The lid of a centrifuge rotor hangs on the spigot of its knob, free to turn. This part stops it from dropping off. Heights are from the lid's underside.
- Spigot: aluminium, 34.96 mm outside, 28 mm bore, reaching 4 mm below the lid. The last 0.6 mm of its outside is a tapered lead. Its bore must slide over the rotor's hub of 27.96 mm.
- Lid: hole of 35 mm, flat underside out to 48 mm diameter. It must turn freely, with no more than 0.3 mm of play up and down.
- Nothing may reach below the spigot's end.
- Pull when a stuck lid is lifted: up to 50 N.
- The whole turns at 15,060 rpm, so it must stay in balance and on its seat.
- Autoclaved at 121 °C. It never has to come off.
- 3,000 pieces yearly.

A split snap ring would be lighter on its one side and could open at speed. As this part never comes off, I use a closed ring, pressed on.

Its bore of 34.92 mm is 0.04 mm under the spigot. Shared between the two walls, that gives roughly 45 MPa in the ring and, with friction of 0.1, a grip of some 250 N, five times the pull. At full speed the ring grows less than 1 µm more than the spigot, so the grip stays. The squeeze narrows the spigot's bore by about 0.016 mm, which leaves it 0.024 mm of play on the hub.

It is made of 6061-T6, since aluminium on aluminium expands alike in the autoclave.

At 3.8 mm high it ends flush with the spigot and leaves the lid 0.2 mm of play. The outside of 41 mm reaches 3 mm under the lid all round and stays on its flat part.

The ring is turned, bored and parted from bar in one set-up, so bore and outside run true to each other.

The part in build123d (millimetres):

```python
"""Keeper ring. The lid's underside is at z = 0.5, and z points up."""

from build123d import *

PILOT_PLAY = 0.04  # of the knob on the hub, and of the rotor lid on the knob
SPIGOT_D = 35
DISH = [(SPIGOT_D / 2, 0.5), (26, 0.5), (44, 12), (64.5, 12)]


def outline(*corners):
    """A face through corners (x, y) or (x, y, radius)."""
    area = sum(a[0] * b[1] - a[1] * b[0] for a, b in zip(corners, corners[1:] + corners[:1]))
    with BuildSketch() as face:
        Polygon(*[c[:2] for c in corners[::1 if area > 0 else -1]], align=None)
        for corner in corners:
            if len(corner) == 3:
                fillet(face.vertices().sort_by_distance(corner[:2])[0], corner[2])
    return face.sketch


def spun(section):
    """A section (radius, height) turned about z."""
    with BuildPart() as piece:
        with BuildSketch(Plane.XZ):
            add(section)
        revolve()
    return piece.part


def turned(*corners):
    return spun(outline(*corners))


def ring(outer, inner, z0, z1):
    return turned((inner / 2, z0), (outer / 2, z0), (outer / 2, z1), (inner / 2, z1))


DISH_FOOT = DISH[0][1]
GRIP_FOOT = -3.5
SPIGOT_R = (SPIGOT_D - PILOT_PLAY) / 2
KEEPER = (41, 2 * SPIGOT_R - 0.04, GRIP_FOOT, DISH_FOOT - 0.2)

result = ring(*KEEPER)
```
